- Holds the rubber buffer that ends a robot's swing if the control fails; one per robot.
- Datum: a milled seat on the cast-iron base. Below it lies a bore of 32 mm, 48 deep. An M5 set screw reaches that bore from the side, 30 mm down; it is turned from inside the connector box at the base's rear, where the motors' supply comes in.
- The buffer is a polyurethane block 40 x 60 x 31 high on the seat, with a 19.5 mm bore that must grip.
- A lug on the turret strikes the buffer from either side, between 8 and 31 mm above the seat, with up to 48 kN.
- The turret overhangs the pin at either stop and near mid-swing, as low as 34 mm above the seat. A quarter turn from either stop, the pin has room to rise.
- The base is costly and must survive. A fitter must be able to change whatever is damaged, from above.

This pin is a fuse: it has to carry ordinary knocks and bend before the iron boss breaks. I turn it from 42CrMo4 bar bought hardened and tempered, so it needs no heat treatment here, and blacken it.

The neck is 20 mm, over which the buffer's bore stretches. The blow acts about 20 mm above the neck's root: 48 kN × 20 mm = 960 N m. On a section of 785 mm³ that is 1,220 MPa, above the roughly 750 MPa at which such bar yields. A full-speed overrun therefore leaves the neck slightly bent, and the pin is changed.

The shank is 31.96 mm, a slip fit, and spreads the load over 45 mm of bore. It ends 3 mm below the seat. A 2.5 mm cone between shank and neck avoids a sharp corner there. The shank is plain, and the set screw bears on it anywhere. To change the pin, a fitter first turns the turret a quarter turn off the stop, where there is too little height to draw 45 mm of shank. With the power locked off and the connector plate removed, the screw is loosened from behind, and the pin lifts out.

The model, in FreeCAD:

```python
"""J1 stop pin."""

import math
import FreeCAD as App
import Part
from FreeCAD import Vector

LEAD = 0.5  # lead-in chamfer of bores and spigots
PILOT_PLAY = 0.04  # of a spigot in its bore, taken off the spigot


def broken(profile):
    """A turned profile of (diameter, z) or (diameter, z, chamfer), with its chamfers worked in."""
    out = []
    for before, (d, z, *edge), after in zip(profile[-1:] + profile[:-1], profile, profile[1:] + profile[:1]):
        for other in (before, after) if edge else ():
            run = math.hypot((other[0] - d) / 2, other[1] - z)
            out.append((d + (other[0] - d) * edge[0] / run, z + (other[1] - z) * edge[0] / run))
        out += [] if edge else [(d, z)]
    return out


def turn(profile):
    """Revolves a profile about the z axis."""
    points = [Vector(d / 2, 0, z) for d, z in broken(profile)]
    section = Part.Face(Part.makePolygon(points + points[:1]))
    return section.revolve(Vector(0, 0, 0), Vector(0, 0, 1), 360)


J1_SHANK, J1_NECK = (32, 48), (20, 31)  # diameter of the shank's bore and of the neck, and how far each reaches down or up from the seat, z = 0; the neck bends before the base's boss is hurt, and the pin lifts out
J1_PIN_PROFILE = [(0, -J1_SHANK[1]), (J1_SHANK[0] - PILOT_PLAY, -J1_SHANK[1], 1), (J1_SHANK[0] - PILOT_PLAY, -3, LEAD), (J1_NECK[0], -3, 2.5), (*J1_NECK, 1.5), (0, J1_NECK[1])]


def make_j1_stop_pin():
    return turn(J1_PIN_PROFILE)


result = make_j1_stop_pin()
Part.show(result)
```
